The oval heart of a strain wave gear. Pressed into a flexible ball bearing, it must push the bearing out by 0.45 on one axis and in by 0.45 on the other.

z = 0 is the motor side. The bearing has a 60 bore, an inner ring 9 wide and 0.02 of radial clearance to be taken up; its balls must run at z = 5. A coupling slider lies against the rear face at z = 10.5. Its two tongues are 7.97 wide and 3 high, from radius 17.5 to 23, with 0.5 radii at their roots. Flank play there is backlash: 0.05 at most. A 26 mm hub passes through, and this part must float 0.3 round it. A 37 mm washer bears on the front.

At peak, 5 Nm drives it and about 1.8 kN presses in at each end of the long axis. Speed is 4,800 rpm, so keep it light. Our grinders follow only rounds and flats. 3,000 a year.

The oval is built from four 90 degree arcs. Its outline is as long as that of a 60.02 circle, so the wave bends the bearing's ring without stretching it; the extra 0.02 is the press fit that takes up the clearance.

A grinder that follows only rounds and flats can finish this shape, as each arc is part of a round. The piece is turned from tempered 42CrMo4 bar and the oval is milled with stock left on. A fixture then swings the piece through 90 degrees about each arc's centre, 1.54 off the axis, to grind radii of 28.92 at the long ends and 31.10 on the short ones. The wheel's edge must be sharper than the chamfer in the ring's bore, so that the ring still seats on the shoulder. Each one is gauged and graded for pairing.

A shoulder 62.5 across starts at z = 9.5. The 9 mm ring seats against it, which puts the balls at z = 5. A 0.5 chamfer at the front leads the ring on.

The slot is 8 wide and 3.3 deep, with each flank held within 0.009, so play stays below 0.05. Its 0.8 lead-in clears the tongues' root radii. The bore is 26.6 for the float, and four 8 mm holes save weight.

The model, in CadQuery:

```python
"""Cam."""

from math import cos, radians, sin, sqrt
import cadquery as cq

EDGE = 0.5  # usual chamfer and lead-in
SMALL_EDGE = 0.3
WAVE = 0.45  # the cam lifts the cup by this on each side, over the balls
FLEX_BORE = 60
CAM_W = 10.5
CAM_PRESS = 0.02  # swells the thin inner ring by just the bearing's radial clearance, so it adds nothing to the lift
CAM_SHOULDER_D, CAM_SHOULDER_W = 62.5, 1
CAM_HOLES, CAM_HOLE_D, CAM_HOLE_CIRCLE = 4, 8, 44  # lightening holes
HUB_D = 26
FLOAT = 0.3  # of cam and slider on the hub
TONGUE_W = 8
SLOT_DEPTH = 3.3
SLOT_OUTER_D = 52
SLOT_CORNER = 2.5
SLOT_LEAD = 0.8  # clears the unground roots of the tongues, so that the slider seats flat


def polar(radius, angle):
    return radius * cos(radians(angle)), radius * sin(radians(angle))


def oval_arcs(d):
    """Centre, radius and middle angle of the four arcs of the wave's oval. It is as long round as a circle of d, with its long axis on x."""
    shift = WAVE / (1 - sqrt(0.5))
    return [(polar(way * shift, angle), d / 2 - way * shift * sqrt(0.5), angle) for angle, way in ((0, 1), (90, -1), (180, 1), (270, -1))]


def oval_line(d):
    line = cq.Workplane("XY")
    for (x, y), radius, angle in oval_arcs(d):
        start, middle, end = [(x + dx, y + dy) for dx, dy in (polar(radius, angle + turn) for turn in (-45, 0, 45))]
        line = line.moveTo(*start).threePointArc(middle, end)
    return line.close()


def rounded_rect(length, width, corner):
    return cq.Sketch().rect(length, width).vertices().fillet(corner)


seat_w, bore = CAM_W - CAM_SHOULDER_W, HUB_D + 2 * FLOAT
seat = oval_line(FLEX_BORE + CAM_PRESS).extrude(seat_w).faces("<Z").edges().chamfer(EDGE)
shoulder = cq.Workplane("XY", origin=(0, 0, seat_w)).circle(CAM_SHOULDER_D / 2).extrude(CAM_SHOULDER_W)
cam = (
    seat.union(shoulder)
    .faces(">Z").workplane().hole(bore)
    .faces(">Z").edges().chamfer(SMALL_EDGE)
    .faces("<Z").edges(cq.selectors.RadiusNthSelector(0)).chamfer(SMALL_EDGE)
)
cam = (  # slot for the slider's tongues
    cam.faces(">Z").workplane(origin=(0, 0, CAM_W))
    .placeSketch(rounded_rect(SLOT_OUTER_D, TONGUE_W, SLOT_CORNER))
    .cutBlind(-SLOT_DEPTH)
)
cam = (  # its lead-in
    cam.faces(">Z").workplane(origin=(0, 0, CAM_W))
    .placeSketch(rounded_rect(SLOT_OUTER_D + 2 * SLOT_LEAD, TONGUE_W + 2 * SLOT_LEAD, SLOT_CORNER + SLOT_LEAD))
    .cutBlind(-SLOT_LEAD, taper=45)
)
cam = (
    cam.faces(">Z").workplane(origin=(0, 0, CAM_W))
    .polarArray(CAM_HOLE_CIRCLE / 2, 180 / CAM_HOLES, 360, CAM_HOLES)
    .hole(CAM_HOLE_D)
)

result = cam
```
